One carrier, 100 a year, holds the drive and control electrics in a damp survey boat and must go in through a hatch 405 mm long and 528 mm wide. Its datum is the boat's centre line and the forward pair of M4 screws into two bearers, each 20 mm wide and 80 mm either side of the centre line, with a second pair 96 mm aft; two warm speed controllers of 85 g fix with M4 at 13 and 91 mm aft, 242 mm to each side, a 0.8 kg control box with M4 at 6 and 90 mm aft, 65 mm to port and 203 mm to starboard, a hood with M4 at 3 and 93 mm aft, 96 mm to port, and a circuit board on five M3 posts at 2 mm forward (119 and 205 mm to port), 58 mm aft (162) and 100 mm aft (121 and 203). Only the top is within reach once it is in, and setting the boat down hard can load it at 5 g.

The carrier must bridge two bearers and reach far beyond them, and it should spread the controllers' heat. Sheet aluminium 5052, 2 mm thick, does both. It is laser-cut and bent twice, and stands the damp bare.

It is 520 mm wide, so it just passes the 528 mm hatch. Each side overhangs its bearer by 170 mm. Flat sheet would be springy there, so the front and rear edges turn up to 14 mm. That raises the section's second moment from about 105 to 2,700 mm⁴. On the starboard side, half the box and a controller at 5 g give about 2,850 N mm, or 13 MPa.

Only the top can be reached later, so the ten M4 fixings are 5.4 mm holes for pressed-in nuts, and the board's five are 4.2 mm holes for pressed-in posts. The four bearer screws have 5 mm clearance holes. All the holes lie in the flat, so they are cut before bending.

CAD program (OpenSCAD, mm):

```openscad
// Chassis. Carries the electrics, and spreads the speed controllers' heat
//
// X runs aft from the boat's bow, so the forward bearer screws are at 892; Y runs to starboard from the centre line, and Z up from the sheet's underside.

$fn = 96;
eps = 0.01;

BEARER_Y = 80;
SHEET = 2;
BEND_R = 2;
CHASSIS_X = [874, 1031];
CHASSIS_W = 520;  // every screw on it lies under the hatch
CHASSIS_H = 14;
CHASSIS_SCREWS = [for (x = [892, 988], y = [-BEARER_Y, BEARER_Y]) [x, y]];
BOX_X = 940;
BOX_Y = 69;
BOX_EARS = [for (u = [-42, 42], v = [-134, 134]) [u, v]];
POWER_AFT_HOLES = [[42, -41], [42, 41]];
POWER_BOARD = [950, -162, 130, 96];  // centre and size
HOOD_SCREWS = [for (x = [895, 985]) [x, -96]];
UNIT_X = 944;
UNIT_TAB = 14;
CONTROLLER = [242, 64];  // y, length
SIDES = [-1, 1];  // port, starboard

function board_holes(board, aft) = [
    for (v = SIDES) [-(board[2] / 2 - 5), v * (board[3] / 2 - 5)],
    each aft,
    [0, 0]
];

function unit_holes(unit, side = 1) =
    [for (way = SIDES) [UNIT_X + way * (unit[1] + UNIT_TAB) / 2, side * unit[0]]];

UNIT_SCREWS = [for (side = SIDES) each unit_holes(CONTROLLER, side)];
CHASSIS_NUTS = concat(UNIT_SCREWS, HOOD_SCREWS, [for (ear = BOX_EARS) [BOX_X + ear[0], BOX_Y + ear[1]]]);
POWER_SCREWS = [
    for (hole = board_holes(POWER_BOARD, POWER_AFT_HOLES))
        [POWER_BOARD[0] + hole[0], POWER_BOARD[1] + hole[1]]
];

MID = SHEET / 2;
BEND_MID = BEND_R + MID;  // bend radius at the sheet's middle

// Holes through the sheet's floor.
module bores(places, d) {
    for (place = places)
        translate([place[0], place[1], -eps])
            cylinder(d = d, h = SHEET + 2 * eps);
}

// A filled U up to the given top, with bottom corners of radius r about the bend centres.
module trough(r, top) {
    bend_z = MID + BEND_MID;
    hull()
        for (x = [CHASSIS_X[0] + BEND_MID, CHASSIS_X[1] - BEND_MID])
            translate([x, bend_z]) {
                circle(r);
                translate([-r, 0])
                    square([2 * r, top - bend_z]);
            }
}

// The edge of the bent sheet.
module folded() {
    difference() {
        trough(BEND_R + SHEET, CHASSIS_H);
        trough(BEND_R, CHASSIS_H + eps);
    }
}

module chassis() {
    difference() {
        rotate([90, 0, 0])
            linear_extrude(CHASSIS_W, center = true)
                folded();
        bores(CHASSIS_SCREWS, 5);
        bores(CHASSIS_NUTS, 5.4);
        bores(POWER_SCREWS, 4.2);
    }
}

chassis();
```
